We need the clear window through which a waterproof drone's camera looks out. It closes an opening in the hull's flat nose face, which overhangs by 37 degrees. The camera tilts from straight down to level behind it.

Datum: the opening's centre on that face, x across, y up the face, z outward.
- Opening: 148 x 134 mm, corners R8.
- Foam gasket round it: 5 mm wide, 168 x 154 outside with corners R16, 3 mm thick free and 2 shut.
- Eight clips turn on hubs 8.6 in diameter at (±44.5, ±82) and (±89, ±37). Their noses reach 6.5 mm inward over the gasket and press at z = 4.2.
- Camera and gimbal swing out to z = 28, near the middle.

It sees rain, salt water, knocks and -10 to 38 °C, and stands partly under water when the craft floats. 100 a year.

The window must be clear, stiff enough to hold a gasket shut, and cheap to tool for 100 a year. Acrylic sheet drawn over one polished tool does that; a router then trims the flange.

I start from 3 mm sheet and count on 2.2 mm after forming. On a gasket shut to 2 mm, that puts the flange's top at 4.2, where the clips press. Flange thickness must be measured on the first formings, because the squeeze depends on it.

The flange matches the gasket at 168 x 154 mm, and clears the clips' hubs by 0.7 mm.

The bubble rises 43 mm inside, so its crest is at z = 45 and leaves about 16 mm over the gimbal. Its section up the face is one arc of 72 mm radius, so the tilting lens looks through an even curve. The end walls slope by 19 degrees and the inside edges are rounded to 9 mm, which lets the sheet draw without tearing and come off the tool.

The part in build123d (millimetres):

```python
"""Dome. z = 0 is the flange's underside, which lies on the shut gasket at z = 2 of the brief's datum; x and y are the same."""

import math
from build123d import *

DOME_FLANGE = (168, 154)
DOME_FLANGE_R = 16
DOME_BASE, DOME_CREST, DOME_RISE, DOME_EDGE, DOME_ROOT = (146, 132), 116, 43, 9, 5  # inside of the bubble
COVER_T = 2.2
UP = (Align.CENTER, Align.CENTER, Align.MIN)


def dome_form(grow, base):
    """The dome's forming tool on a base plate (length, width, thickness), or the same grown by the sheet."""
    half = DOME_BASE[1] / 2
    radius = (half ** 2 + DOME_RISE ** 2) / (2 * DOME_RISE)
    lean = (DOME_BASE[0] - DOME_CREST) / 2 / DOME_RISE
    side, low, high = DOME_BASE[0] / 2 + grow * math.hypot(1, lean), -base[2], DOME_RISE + 10
    with BuildPart() as form:
        with BuildSketch(Plane.YZ):
            with Locations((0, DOME_RISE - radius)):
                Circle(radius + grow)
        extrude(amount=DOME_BASE[0], both=True)
        with BuildSketch(Plane.XZ):
            Polygon((lean * low - side, low), (side - lean * low, low), (side - lean * high, high), (lean * high - side, high), align=None)
        extrude(amount=DOME_BASE[1], both=True, mode=Mode.INTERSECT)
        fillet([e for e in form.edges() if e.bounding_box().max.Z > DOME_RISE / 2 and abs(e.center().X) > 1], DOME_EDGE + grow)
        with Locations((0, 0, low)):
            Box(base[0], base[1], grow - low, align=UP)
        plate = form.faces().filter_by(Plane.XY).sort_by(Axis.Z)[-1]
        fillet(plate.inner_wires()[0].edges(), DOME_ROOT - grow)
    return form.part


base = (DOME_FLANGE[0] + 20, DOME_FLANGE[1] + 20)
outside, inside = dome_form(COVER_T, (*base, 8)), dome_form(0, (*base, 10))
with BuildPart() as dome:
    add(outside)
    add(inside, mode=Mode.SUBTRACT)
    with BuildSketch(Plane.XY.offset(-1)):
        RectangleRounded(*DOME_FLANGE, DOME_FLANGE_R)
    extrude(amount=2 * DOME_RISE, mode=Mode.INTERSECT)

result = dome.part
```
